Three insulated 600 V leads pass from the bus connector behind a steel panel to the breaker in front. This part holds them in the middle of the panel's window. Dimensions are from the middle lead's centre.
- Leads: 5.4 mm over the insulation, 20 mm pitch, side by side. Their breaker ends are free when they are threaded through.
- Panel: the window is 56 mm wide and 16 mm high; M4 threads 36 mm to each side, screwed from the front with 8 mm heads.
- The connector's jaws shift up to 2.5 mm as the bus warms; that movement must not work its way along the leads to the breaker's terminals.
- The box's top is 24.5 mm above and the breaker's case 19.5 mm below.
- Indoors, air up to 40 °C. 3,000 a year.

The leads must be gripped without being cut, and kept off the window's steel edge. Vulcanised fibre suits both: it insulates, and it is softer on the lead than a sheet-metal edge. A steel-rule die cuts the flat outline and all five holes, a cheap tool for 3,000 a year.

The three holes are 5.4 mm, the same as the lead, so they place each one but don't squeeze it, and a lead slightly under size slides. The holes alone don't reliably stop movement behind the panel from travelling forward, so six cable ties, 2.5 mm wide, do that: one pulled tight round each lead against each face of the plate, with their heads in the 14.6 mm gaps between the leads. The rear tie goes on before its lead is threaded through, placed to leave enough slack behind the panel to take up the jaws' 2.5 mm. The front tie follows once the lead is drawn up to the plate. The 3 mm thickness gives the ties a firm plate to bear on.

At 84 x 32 mm the plate overlaps the window by 14 mm at each end and 8 mm above and below, and still fits between the box's top and the breaker. The screw holes are 4.5 mm, which leaves some play for lining up with the panel's threads. From a screw head to the nearest lead there is 9.3 mm.

The model, in FreeCAD:

```python
"""Lead plate."""

import FreeCAD as App
import Part
from FreeCAD import Vector

LEAD_PITCH = 20
LEAD_SCREWS = 72
LEAD_D, LEAD_PLATE_T = 5.4, 3  # the holes are the size of the 8 AWG leads, over the insulation; cable ties at both faces keep them from sliding


def holes(points, d):
    return [Part.makeCylinder(d / 2, LEAD_PLATE_T + 2, Vector(x, y, -1)) for x, y in points]


plate = Part.makeBox(84, 32, LEAD_PLATE_T, Vector(-42, -16, 0))
corners = [e for e in plate.Edges if e.BoundBox.ZLength > LEAD_PLATE_T / 2]
plate = plate.makeFillet(1, corners)

leads = holes([(i * LEAD_PITCH, 0) for i in (-1, 0, 1)], LEAD_D)
screws = holes([(i * LEAD_SCREWS / 2, 0) for i in (-1, 1)], 4.5)

result = plate.cut(leads + screws)
Part.show(result)
```
